We need something to keep a small motor's front ball bearing in its end shield. The bearing is 20 x 27 x 4 and lies flush with the shield's inner face, which is the datum. Its outer ring is 24.9 inside; its inner ring is 22.1 outside and turns at 3,030 rpm with a 22 mm shaft shoulder.

The gear pushes the bearing toward the motor with up to 85 N. The shield offers three M2 threads on a 33 mm circle, 120° apart, inside a recess of 52. The motor's windings begin 3 mm from the face, outside a diameter of 40. The magnet rotor, 36 across, begins at 7 mm. It runs dry and warm. 800 a year.

A flat ring does the whole job. Its bore of 24.5 covers the full face of the bearing's outer ring, yet stays 1.2 mm clear of the turning inner ring and shaft shoulder.

The ring is 2 mm thick, which leaves 1 mm to the windings. Shared by three screws, 85 N is under 30 N each, so the plate hardly bends. The outside is 40, which leaves 2.3 mm of metal beyond each 2.4 mm screw hole. The screw heads sit inside the windings' diameter and end 3 mm short of the rotor.

I cut it by laser from 304 sheet. It needs no finish, and the grade is barely magnetic, which suits a place this close to the magnets. A stamping tool would not pay at 800 a year, and turning would waste most of the bar.

The model, in build123d:

```python
"""Bearing retainer 17."""

import math
from dataclasses import dataclass
from functools import cache
from build123d import *

LEAD_IN = 0.5
SPOT_FACE = 1.5
DOWEL_PROUD = 3
CLEARANCE = {2: 2.4, 2.5: 2.9, 3: 3.4, 4: 4.5, 5: 5.5, 6: 6.6, 8: 9, 12: 13.5}
BORE_SEAL_WIDTH = 4
SPRING_GAP = 2
RETAINER_THICK = 2
SHIELD_LIP = 2
ENCODER_END = 12.3


@dataclass(frozen=True)
class Board:
    """A round drive board with a cable hole, four screws and three notches for leads"""

    name: str
    d: float
    bore: float
    circle: float
    screw: float
    notch: tuple  # width, depth
    pair: float  # between the two screws that carry the cable bracket


SMALL_BOARD = Board("Wrist drive board", 62, 13, 54, 2.5, (9, 7), 7)


@dataclass(eq=False)
class Drive:
    """One size of the joint drive. Z runs from its seat in the housing toward the output"""

    size: int
    ratio: int
    gear: tuple  # outside, screw circle, screw, flexspline cup, the housing's ring that it is screwed to
    stack: tuple  # thicknesses: cartridge flange, end shield, flexspline brim, roller bearing, circular spline
    spline: tuple  # outside, screw circle, number of screws, width of the output seal
    link: tuple  # output flange, screw circle, screw, number of screws, plate, dowel, dowel circle
    trenches: tuple  # in the output flange, circle and width: for the heads of the spline's screws, and for lightness
    motor: tuple  # cartridge, stator, rotor, lamination stack, end winding, lead hole, its circle
    shaft: tuple  # journal, bearing outside, bearing width, bore, cable bore, nose, outside of its seal
    snap_ring: tuple  # groove, thickness, width
    brake: tuple  # outside, length, screw
    torques: tuple  # N m: motor, brake, joint rated, joint peak
    board: Board
    shaft_relief: float = 0  # the motor shaft's wider bore behind the wave generator
    back_d: float = 0  # the cartridge's narrower end behind the stator
    neck: float = 0
    cooled: bool = False  # a bridge leads the heat of the board's MOSFETs into the cartridge

    def __post_init__(self):
        self.d, self.circle, self.screw, self.cup_d, self.seat_ring = self.gear
        self.spline_d, self.spline_circle, self.spline_screws, self.seal_width = self.spline
        self.boss_d, self.link_circle, self.link_screw, self.link_screws, self.plate, self.dowel, self.dowel_circle = self.link
        self.case_d, self.stator_d, self.rotor_d, self.iron, self.winding, self.lead_hole, self.lead_circle = self.motor
        self.shaft_d, self.bearing_d, self.bearing_width, self.shaft_bore, self.bore, self.nose_d, self.bore_seal_d = self.shaft
        self.brake_d, self.brake_length, self.brake_screw = self.brake
        # Levels ahead of the seat
        self.flange_top, self.shield_top, self.brim_top, self.ring_top = (sum(self.stack[:n]) for n in (1, 2, 3, 4))
        self.spline_top = sum(self.stack) + 1
        self.mouth = self.spline_top + self.screw
        self.lead_in = LEAD_IN if self.size < 32 else 2 * LEAD_IN
        self.face = self.mouth + max(7, self.screw + 2) + self.neck
        self.hub_room = self.face - self.lead_in - DOWEL_PROUD  # the pilot centres the link before the dowel enters
        self.skirt = self.mouth - self.seal_width - 1
        self.web_top, self.pilot_top = self.shield_top + 0.5, self.brim_top - 1
        self.front_bearing = self.flange_top + 1
        self.snap_level = self.front_bearing + self.bearing_width
        self.input_seal = self.snap_level + SHIELD_LIP
        self.wave_top, self.wave_hub = self.spline_top - 2.5, self.ring_top - 6
        self.nose_top = self.spline_top + BORE_SEAL_WIDTH - 1
        # Levels behind it
        self.iron_top = self.flange_top - 2 - self.winding
        self.iron_back = self.iron_top - self.iron
        self.floor = self.iron_back - self.winding - 1
        self.spring_seat = self.floor - self.bearing_width - SPRING_GAP
        self.back = self.spring_seat - 1
        self.brake_back = self.back - self.brake_length
        self.board_level = self.brake_back - (20 if self.cooled else 15)
        # Diameters that follow from the others
        self.tube_d, self.rotor_seat, self.hub_d, self.flats = self.bore + 2, self.shaft_d + 5, self.shaft_d - 1, self.shaft_d - 2
        self.tail_d, self.brim_bore = self.shaft_d - 2.5, self.spline_d + 4
        self.race = (self.bearing_d - self.shaft_d) * 0.3
        self.rim_d, self.abutment, self.retainer_d = self.d - 0.4, self.bearing_d - self.race - 0.4, self.bearing_d + 13
        self.brake_circle = self.brake_d - 2 * self.brake_screw - 1
        self.cord, self.groove_at = 2, -3.5
        self.groove_d = self.case_d - 1.5 * self.cord
        # The output face is sealed outside all of its screws; where the link's screws stand in the open, on both sides of these too
        cord = 1 if self.size < 32 else 1.5
        self.face_rings = [(sum(self.trenches[0]) + 2, cord)] + [(self.bore + 2, cord), (round(self.link_circle + 7.5), cord)] * bool(self.neck)
        self.hub_back, self.tube_top = self.face + self.plate + SPOT_FACE, self.mouth + 5
        self.tube_back = self.brake_back - ENCODER_END


SIZE_17 = Drive(17, 100, gear=(80, 74, 3, 44, 5.5), stack=(4, 3, 3, 14, 8), spline=(60, 54, 8, 7),
                link=(68, 35, 4, 8, 5, 4, 35), trenches=((54, 6),),
                motor=(66, 60, 36, 14, 4, 5, 52), shaft=(20, 27, 4, 14, 11, 17, 25),
                snap_ring=(19.2, 1.2, 1.75), brake=(46, 13, 2.5), torques=(0.56, 0.5, 30, 70), board=SMALL_BOARD)


def corners(outline):
    """A closed outline of (diameter, z) or (diameter, z, chamfer) as plain (diameter, z) corners."""
    points = []
    for k, (d, z, *chamfer) in enumerate(outline):
        if not chamfer:
            points.append((d, z))
            continue
        for next_d, next_z, *_ in (outline[k - 1], outline[(k + 1) % len(outline)]):
            share = chamfer[0] / math.hypot((next_d - d) / 2, next_z - z)
            points.append((d + (next_d - d) * share, z + (next_z - z) * share))
    return points


def profile(*outline, at=Plane.XY):
    """The half section of a round piece or bore about the Z axis of a plane."""
    with BuildSketch(Plane(at.origin, x_dir=at.x_dir, z_dir=-at.y_dir)) as half:
        with BuildLine():
            Polyline([(d / 2, z) for d, z in corners(outline)], close=True)
        make_face()
    return half.sketch


def ring(inside, outside, low, high):
    return profile((inside, low), (outside, low), (outside, high), (inside, high))


def on_circle(d, count=1, start=0):
    angles = [math.radians(start + 360 * k / count) for k in range(count)]
    return [(d / 2 * math.cos(a), d / 2 * math.sin(a)) for a in angles]


def discs(spots, d, z=0, at=Plane.XY):
    with BuildSketch(at.offset(z)) as pattern:
        with Locations(*spots):
            Circle(d / 2)
    return pattern.sketch


def drill(spots, d, start, end, at=Plane.XY):
    extrude(discs(spots, d, start, at), end - start, dir=at.z_dir, mode=Mode.SUBTRACT)


def retainer_spots(s):
    return on_circle(s.bearing_d + 6, 3)


@cache
def make_bearing_retainer(s):
    """With the shield's lip and the shaft's snap ring it fixes the front bearing, which takes the wave generator's thrust both ways.

    Z = 0 is its side toward the motor; the side at Z = 2 lies on the bearing and the shield's inner face.
    """
    with BuildPart() as retainer:
        revolve(ring(s.abutment, s.retainer_d, 0, RETAINER_THICK))
        drill(retainer_spots(s), CLEARANCE[2], 0, RETAINER_THICK)
    return retainer.part


result = make_bearing_retainer(SIZE_17)
```
